- Closes a toy's gear case and carries one end of its shafts. Datum: the output axis at the joint face; x to the rear, heights outward.
- Case: 22.6 mm wide, from x = −55.4 to a round end about the axis; inside half-width 10.2. Pilot holes for 2 × 10 mm screws at (−52.6, ±8.5) and (−6.6, ±10.4).
- Output hub: 5.7 mm diameter, ends at height 3.95; a 3.5 mm axle passes through. Its gear has a recess 12.4 mm across with its floor at 1.0.
- Fixed pin: 2 mm, at x = −11, ends at 3.9; the gear on it reaches 2.1.
- Motor: its flat lies at 2.45, from x = −50.4 to −25.4.
- M3.5 bolts cross at (−22, ±6.35); a bracket bears on the outside at 4.9.
- Worst loads at the hub: 9.3 N from its gear, at stall, and 12.7 N from the axle when a hand pushes on the toy.
- Greased, indoors; 30,000 a year.

The cover has to locate two shafts, hold down a motor and close a case, so I mould all of that into one ABS piece, 1.2 mm thick over its face.

The hub's seat is 5.85 mm in bore and reaches into the gear's recess, which gives it about 2.3 mm of bearing length between the lead-ins. If it took both loads alone, they would press with 22 / (5.7 × 2.3) = 1.7 MPa. The pin's seat is 2.1 mm in bore and takes in 1.65 mm of the pin. Both mouths are coned to find the shafts.

Two pads meet the motor's flat. Lips 0.9 mm thick drop 1.2 mm into the case with 0.1 mm of play, round 160° of the round end and in both front corners. They line the cover up before the screws go in.

The screw heads sit in notches 1.2 mm deep, open to the edge. Outside walls lean 1° and inside walls 0.6° for release.

CAD program (CadQuery, mm):

```python
"""Gear cover. The output axis is the Z axis and the joint face is at Z = 4.6, so Z is the brief's height plus 4.6."""

import math
import cadquery as cq

PITCH = 12.7
HOLE = 4.2
WALL = 1.2
DRAFT = 1
CORE_DRAFT = 0.6
LEAD_IN = 0.3
PLAY = 0.2
CASE_W, CASE_H, CASE_NOSE, CASE_CORNER = 19, 22.6, -55.4, 4
CASE_SEAM = 4.6
CASE_SIDE, CASE_AXLE_HOLE = 1.1, 4.4
MOUNT_X = -22
CASE_SCREWS = [(-52.6, 8.5), (-52.6, -8.5), (-6.6, 10.4), (-6.6, -10.4)]
SCREW_BOSS_R = 2.3
SCREW_CLEAR = 2.2
SCREW_RECESS = 4.4
SCREW_SINK = 1.2
CASE_INSIDE = CASE_W / 2 - WALL
SEAT_FLOOR = CASE_W / 2 - 0.8
LIP_T, LIP_PLAY, LIP_L = 0.9, 0.1, 4
MOTOR_FLATS = 15.1
MOTOR_L = 25
MOTOR_CAP = 5
MOTOR_BOSS_D = 6.1
MOTOR_TAG_Y = 4.6
MOTOR_X, MOTOR_Z = -25.4, -0.5
MODULE = 0.5
SMALL_TEETH = 10
LARGE_TEETH = 34
PIN_X = -MODULE * (SMALL_TEETH + LARGE_TEETH) / 2
PIN_BORE, PIN_BOSS_D = 2.1, 4.4
SLEEVE_SEAT = 5.85
SEAT_BOSS_D = 7.9
END_FLOAT = 0.15
OUTPUT_WEB = 5.6
OUTPUT_FACE = 6.7


def slope(angle):
    return math.tan(math.radians(angle))


def round_ended(nose, half):
    """A plate 1 mm thick under the seam, square at the nose and round about the output axis."""
    return (
        cq.Workplane(origin=(0, 0, CASE_SEAM))
        .moveTo(0, half)
        .lineTo(nose, half)
        .lineTo(nose, -half)
        .lineTo(0, -half)
        .threePointArc((half, 0), (0, half))
        .close()
        .extrude(-1)
    )


def screw_bosses(radius):
    return cq.Workplane(origin=(0, 0, CASE_SEAM)).pushPoints(CASE_SCREWS[2:]).circle(radius).extrude(-1)


def case_outline():
    plate = round_ended(CASE_NOSE, CASE_H / 2).edges("|Z").edges("<X").fillet(CASE_CORNER)
    plate = plate.union(screw_bosses(SCREW_BOSS_R))
    plate = plate.edges("|Z").filter(lambda e: abs(e.Center().x - CASE_SCREWS[2][0]) < SCREW_BOSS_R).fillet(2)
    return plate.faces(">Z").wires().val()


def case_room(boss_r):
    """The room at the seam: motor bay and gear bay, less the bolt sleeves and screw bosses."""
    half, nose, sleeve = CASE_H / 2 - CASE_SIDE, CASE_NOSE + WALL, 2 * (MOUNT_X - MOTOR_X - PLAY)
    plate = round_ended(nose, half)
    for side in (1, -1):
        bolt_sleeve = (
            cq.Workplane(origin=(MOUNT_X, side * (MOTOR_BOSS_D / 2 + PLAY + half / 2), CASE_SEAM))
            .box(sleeve, half, 4)
            .edges("|Z")
            .fillet(2)
        )
        corner = (
            cq.Workplane(origin=(MOTOR_X - MOTOR_L - PLAY - half / 2, side * (MOTOR_TAG_Y + 0.8 + half / 2), CASE_SEAM))
            .box(half, half, 4)
            .edges("|Z")
            .fillet(1)
        )
        plate = plate.cut(bolt_sleeve).cut(corner)
    return plate.cut(screw_bosses(boss_r)).faces(">Z").wires().val()


def drafted(wire, height, draft):
    """A solid that rises from the wire and narrows by the draft angle."""
    top = wire.offset2D(-height * slope(draft), "intersection")[0].moved(cq.Location((0, 0, height)))
    return cq.Workplane(obj=cq.Solid.makeLoft([wire, top]))


def mount_holes():
    return [(MOUNT_X, PITCH / 2), (MOUNT_X, -PITCH / 2)]


def motor_pads():
    return [(MOTOR_X - 4, 0), (MOTOR_X - MOTOR_L + MOTOR_CAP + 2, 0)]


def cover_lip():
    """The section of the lips that lead the cover into the case, as (distance from the middle, Z)."""
    wall, foot = CASE_H / 2 - CASE_SIDE, CASE_SEAM - WALL
    outer, inner = wall - LIP_PLAY, wall - LIP_PLAY - LIP_T
    return [(inner, foot), (outer - LEAD_IN, foot), (outer, foot + 2 * LEAD_IN), (outer, CASE_SEAM), (wall + PLAY, CASE_SEAM),
            (wall + PLAY, CASE_INSIDE), (inner - (CASE_INSIDE - foot) * slope(CORE_DRAFT), CASE_INSIDE)]


outline, room = case_outline(), case_room(SCREW_RECESS / 2 + 0.8)
depth, bay_end = CASE_W / 2 - CASE_SEAM, MOTOR_X - MOTOR_L - PLAY

cover = drafted(outline, depth, DRAFT).faces(">Z").edges().fillet(0.8)
cover = cover.cut(drafted(room, depth - WALL, CORE_DRAFT))

# pads over the motor's flat, and a rib under the notches of the front screws
pads = (
    cq.Workplane(origin=(0, 0, CASE_INSIDE))
    .pushPoints(motor_pads())
    .rect(1, 10)
    .pushPoints([(bay_end, y) for _, y in CASE_SCREWS[:2]])
    .rect(2 * WALL, SCREW_RECESS)
    .extrude(MOTOR_Z + MOTOR_FLATS / 2 - CASE_INSIDE)
)
cover = cover.union(pads)

for x, boss_d, seat_d, runs_on in ((0, SEAT_BOSS_D, SLEEVE_SEAT, OUTPUT_WEB), (PIN_X, PIN_BOSS_D, PIN_BORE, OUTPUT_FACE)):
    mouth = runs_on + END_FLOAT  # coned seats for the output hub and the gear pin
    boss = cq.Workplane(origin=(x, 0, mouth)).circle(boss_d / 2).extrude(CASE_INSIDE - mouth)
    seat = (
        cq.Workplane("XZ", origin=(x, 0, mouth))
        .polyline([(0, 0), (seat_d / 2 + LEAD_IN, 0), (seat_d / 2, LEAD_IN),
                   (seat_d / 2, SEAT_FLOOR - mouth), (0, SEAT_FLOOR - mouth)])
        .close()
        .revolve(360, (0, 0, 0), (0, 1, 0))
    )
    cover = cover.union(boss).cut(seat)

# one lip in the round end
round_lip = (
    cq.Workplane("XZ")
    .polyline(cover_lip())
    .close()
    .revolve(160, (0, 0, 0), (0, 1, 0))
    .rotate((0, 0, 0), (0, 0, 1), -80)
)
cover = cover.union(round_lip)

# and one in each front corner of the motor bay
front = cq.Workplane("YZ", origin=(bay_end + LIP_PLAY, 0, 0))
front_lips = front.polyline(cover_lip()).close().extrude(LIP_L).mirror("XZ", union=True)
cover = cover.union(front_lips)

# above the seam these two run on into the screw bosses
inner, foot = cover_lip()[0]
above_seam = [(inner - (CASE_SEAM - foot) * slope(CORE_DRAFT), CASE_SEAM)] + cover_lip()[4:]
run_on = (
    cq.Workplane("YZ", origin=(bay_end + LIP_PLAY, 0, 0))
    .polyline(above_seam)
    .close()
    .extrude(-PLAY)
    .mirror("XZ", union=True)
)
cover = cover.union(run_on)

cover = cover.cut(cq.Workplane().circle(CASE_AXLE_HOLE / 2).extrude(CASE_W))
cover = cover.cut(
    cq.Workplane(origin=(0, 0, CASE_SEAM))
    .pushPoints(mount_holes())
    .circle(HOLE / 2 + depth * slope(CORE_DRAFT))
    .extrude(depth, taper=CORE_DRAFT)
)
cover = cover.cut(cq.Workplane().pushPoints(CASE_SCREWS).circle(SCREW_CLEAR / 2).extrude(CASE_W))

# notches for the screw heads, open to the edge
for x, y in CASE_SCREWS:
    way = math.copysign(135 if x < MOUNT_X else 90, y)
    notch = (
        cq.Workplane(origin=(x, y, CASE_W / 2))
        .transformed(rotate=(0, 0, way))
        .center(SCREW_RECESS / 2, 0)
        .slot2D(2 * SCREW_RECESS, SCREW_RECESS)
        .extrude(-SCREW_SINK)
    )
    cover = cover.cut(notch)

result = cover
```
